The main brush of a robot vacuum cleaner is built on this core. It is 136 mm long and turns at 1,350 rpm with at most 0.11 N m. From its middle outward, four rows of nylon tufts run in a V, turning 80° over 67 mm. Each row has 29 tufts at a pitch of 4.4 mm. A tuft is 2.5 mm thick and is stapled 2.3 mm deep into a surface 20 mm in diameter.

Four soft blades, moulded on between the rows, are tied by a ring over the last 3.5 mm at each end. Each end piece, in ABS, has a plug 13 mm in diameter and 7 long with a 1.1 mm fillet at its root, and a cross key 2.9 wide and 2.3 deep that passes the torque. The brush meets grit, hair and damp crumbs. Yearly need: 300,000.

Torque hardly loads a 20 mm tube: 0.11 N m gives under 0.1 MPa in the plain wall. The tufts decide the wall. Each hole is 2.3 mm deep plus its drill point, about 3.05 mm in all, so the wall is 3.5 mm at the ends and thicker inward. About 0.5 mm then remains under the outermost holes, and the bore stays closed to dust.

The core is injection moulded in ABS, the same plastic as the end pieces, so they can be welded in. Two long pins form the bore and leave a 2.4 mm web in the middle. Each pin is half the length, so draft costs 0.7 mm of radius and not 1.4.

The 116 tuft holes point in too many directions for a mould to release. They are drilled afterwards, on the machine that sets tufts. A notch 3 mm wide and 2.5 deep across each end takes the key, and a chamfer at the bore clears the plug's fillet.

The model, in build123d:

```python
"""Roller core."""

from functools import cache
from build123d import *

DRAFT = 0.6
ROOT_R = 1.1  # inside corners of the mouldings
SIDES = (1, -1)  # the two ends, along z
CORE_D = 20
CORE_X = 68
ROW_X = 67
ROWS = 4
TWIST = 80
CORE_BORE = 13
TUFT_HOLE = 2.5
TUFT_DEPTH = 2.3
TUFT_PITCH = 4.4
TUFTS = 29


def outline(*corners):
    """A polygon; a corner's third number is its radius."""
    area = sum(a[0] * b[1] - b[0] * a[1] for a, b in zip(corners, corners[1:] + corners[:1]))
    with BuildSketch() as sketch:
        Polygon(*[corner[:2] for corner in corners[::1 if area > 0 else -1]], align=None)
        for corner in corners:
            if len(corner) > 2 and corner[2]:
                fillet(sketch.vertices().sort_by_distance((*corner[:2], 0))[0], corner[2])
    return sketch.sketch


def plate(x0, x1, y0, y1, radius=0, grow=0):
    x0, x1, y0, y1 = min(x0, x1), max(x0, x1), min(y0, y1), max(y0, y1)
    with BuildSketch() as sketch:
        with Locations(((x0 + x1) / 2, (y0 + y1) / 2)):
            if radius:
                RectangleRounded(x1 - x0 + 2 * grow, y1 - y0 + 2 * grow, radius + grow)
            else:
                Rectangle(x1 - x0 + 2 * grow, y1 - y0 + 2 * grow)
    return sketch.sketch


def discs(diameter, *places, bore=0):
    with BuildSketch() as sketch:
        with Locations(*(places or [(0, 0)])):
            Circle(diameter / 2)
            if bore:
                Circle(bore / 2, mode=Mode.SUBTRACT)
    return sketch.sketch


def prism(sketches, start, end, taper=DRAFT, plane=Plane.XY):
    """Sketches extruded from the level start, where they have their size, to end, narrowing on the way."""
    solids = []
    for face in (f for sketch in (sketches if isinstance(sketches, list) else [sketches]) for f in sketch.faces()):
        solid = Solid.extrude(face.moved(Pos(0, 0, start)), (0, 0, end - start))
        if taper:
            walls = [f for f in solid.faces() if abs(f.normal_at().Z) < 0.5]
            solid = solid.draft(walls, Plane((0, 0, start), z_dir=(0, 0, end - start)), taper)
        solids.append(solid.moved(plane.location))
    return Part(solids)


def pad(sketches, start, end, taper=DRAFT, plane=Plane.XY):
    add(prism(sketches, start, end, taper, plane).solids())


def pocket(sketches, start, end, taper=DRAFT, plane=Plane.XY):
    add(prism(sketches, start, end, taper, plane).solids(), mode=Mode.SUBTRACT)


def turned(*profile, at=(0, 0), start=0, arc=360):
    """A profile of (radius, z) corners revolved about the z axis; a part turn starts at an angle from -y."""
    with BuildPart() as part:
        revolve((Plane.XZ * outline(*profile)).faces(), Axis.Z, arc)
    return part.part.moved(Pos(*at) * Rot(0, 0, start - 90 if arc < 360 else 0))


def tuft_places(row=0):
    """On the core's surface, with z pointing outward."""
    along = [TUFT_PITCH * (k - (TUFTS - 1) / 2) for k in range(TUFTS)]
    return [Rot(0, 0, 360 * row / ROWS + TWIST * (abs(z) / ROW_X - 0.5)) * Pos(CORE_D / 2, 0, z) * Rot(0, 90, 0) for z in along]


@cache
def roller_tube():
    """The core as moulded."""
    with BuildPart() as part:
        pad(discs(CORE_D), -CORE_X, CORE_X, 0)
        for side in SIDES:
            pocket(discs(CORE_BORE), side * CORE_X, side * 1.2)
            pocket(discs(CORE_BORE + 2 * ROOT_R + 0.2), side * CORE_X, side * (CORE_X - 2), 45)  # clears the fillet of an end's plug
            pocket(plate(-CORE_D, CORE_D, -1.5, 1.5), side * CORE_X, side * (CORE_X - 2.5), 0)  # notches for the ends' keys
    return part.part


@cache
def make_roller_core():
    r = TUFT_HOLE / 2
    hole = turned((0, -TUFT_DEPTH - 0.6 * r), (r, -TUFT_DEPTH), (r, 1), (0, 1))
    with BuildPart() as part:
        add(roller_tube())
        add([place * hole for row in range(ROWS) for place in tuft_places(row)], mode=Mode.SUBTRACT)
    return part.part


result = make_roller_core()
```
